One side plate of a rover's wrist carries the gear that bends the hand up and down. The datum is the wrist's axis and the plate's outer face.

- Pinion: steel, 15 teeth, module 1, 20 degrees, with its profile shifted by +0.3. Its axis lies 57.5 mm away.
- The hand needs 25 N m, and 38 N m at peaks, from a motor of 4 N m. It swings through 224 degrees.
- The pinion's supports leave room from 2 mm inside the datum face to 13 mm outside it.
- Plate: 6 mm aluminium, with four M4 threads and two pressed 4 mm pins, all on a 46 mm circle. The threads are 90 degrees apart; the pins lie opposite each other, each midway between two threads.
- The joint pin's round cap, 20 mm across, stands out of the plate on the axis.
- The gear runs in the open, in dust and damp.
- One a year.

A centre distance of 57.5 mm with 15 teeth leaves 100 teeth, so 6.7:1, and 4 N m become 26.7 N m before losses. The pinion's +0.3 shift is matched by -0.3 here, which keeps the distance.

At the peak the teeth carry 38 / 0.05 = 760 N. The minus shift and the backlash thin the teeth at the root, which brings their form factor down to 0.37. On a 10 mm face that is 760 / (10 x 1 x 0.37) = 205 MPa: too much for aluminium over time, easy for 42CrMo4. Ten millimetres also leave 3 mm to the pinion's outer support.

The two pins take the torque, 38 / 0.046 = 826 N each. They also share the push of the teeth, 760 / cos 20° = 809 N, so that one pin can carry 826 + 404 = 1230 N. That is 1230 / (4 x 6) = 51 MPa on the plate, which it bears easily. Four M4 screws hold the gear flat. Both pins must bear, so the gear's holes are reamed together with the plate's and then eased to 4.02 mm. The price is that a spare gear needs its own plate.

The 20.1 mm bore takes the pin's cap. Zinc plating keeps off rust, except on the flanks, where the pinion soon rubs it away: these need a thin film of grease, wiped off with its dust and renewed. The gear is plated before its pin holes are reamed, since 8 µm a side would close them onto the pins.

Left open, the mesh can draw in a finger with 760 N. Before the arm runs near people, a fixed guard must close the gap between the pinion's supports on both sides of the mesh, and stand no more than 4 mm off the teeth. The gear turns, so it can't carry the guard: this is asked of the designer of the pinion's supports, as an acetal block 14.8 mm thick that fills their outline and slides over the two posts in their 15 mm gap. Hollowed to a radius of 52 mm round the wrist's axis and 10 mm round the pinion's, it stands 1.3 mm off this gear's tips, at 50.7 mm, and 1.2 mm off the pinion's, at 8.8 mm. The supports themselves lie 2 and 3 mm from the gear's faces, too close for a finger. The block is open toward the wrist, so the gear still slides straight into mesh.

CAD program (CadQuery, mm):

```python
"""Wrist gear."""

import math
import cadquery as cq

CLEAR = {3: 3.4, 4: 4.5, 5: 5.5, 6: 6.6, 8: 9}  # ISO 273 medium
LEAD_IN = 0.5
DOWEL_D = 4
DOWEL_PRESS = 0.02
PIN_HEAD = 20
STEEL_BACKLASH = 0.1
PITCH_MODULE = 1
GEAR_TEETH = 100
PITCH_SHIFT = 0.3
GEAR_T = 10
GEAR_CIRCLE = 46
GEAR_BORE = PIN_HEAD + 0.1


def polar(r, degrees):
    return r * math.cos(math.radians(degrees)), r * math.sin(math.radians(degrees))


def circle_of(d, count, first=0):
    return [polar(d / 2, first + 360 * k / count) for k in range(count)]


def gear_outline(module, teeth, backlash, shift=0, tip=1, root=1.25):
    """Involute teeth of 20 degrees, the first on +x."""
    pressure, pitch_r = math.radians(20), module * teeth / 2
    base_r, tip_r, root_r = pitch_r * math.cos(pressure), pitch_r + module * (tip + shift), pitch_r - module * (root - shift)
    middle_r = (root_r + tip_r) / 2

    def half(r):
        roll = math.acos(base_r / r)
        thick = (math.pi / 2 + 2 * shift * math.tan(pressure)) / teeth - backlash / (2 * pitch_r)
        return math.degrees(thick + math.tan(pressure) - pressure - math.tan(roll) + roll)

    outline = cq.Workplane("XY").moveTo(*polar(root_r, -half(root_r)))
    for k in range(teeth):
        middle = 360 * k / teeth
        if k:
            outline = outline.lineTo(*polar(root_r, middle - half(root_r)))
        outline = (
            outline
            .threePointArc(polar(middle_r, middle - half(middle_r)), polar(tip_r, middle - half(tip_r)))
            .threePointArc(polar(tip_r, middle), polar(tip_r, middle + half(tip_r)))
            .threePointArc(polar(middle_r, middle + half(middle_r)), polar(root_r, middle + half(root_r)))
        )
    return outline.close()


def seat(d, length, bottom=LEAD_IN, top=LEAD_IN):
    """A fitting bore from z = 0 up to length, with a lead-in at its bottom and at its top."""
    corners = [(0, 0), (d / 2 + bottom, 0), (d / 2, bottom), (d / 2, length - top), (d / 2 + top, length), (0, length)]
    return cq.Workplane("XZ").polyline(corners).close().revolve(360, (0, 0), (0, 1))


result = (
    gear_outline(PITCH_MODULE, GEAR_TEETH, STEEL_BACKLASH, -PITCH_SHIFT)
    .extrude(GEAR_T)
    .cut(seat(GEAR_BORE, GEAR_T))  # takes the pin's cap
    .faces(">Z")
    .workplane(origin=(0, 0, 0))
    .pushPoints(circle_of(GEAR_CIRCLE, 4, 45))
    .hole(CLEAR[4])
    .pushPoints(circle_of(GEAR_CIRCLE, 2, 90))
    .hole(DOWEL_D + DOWEL_PRESS)
)
```
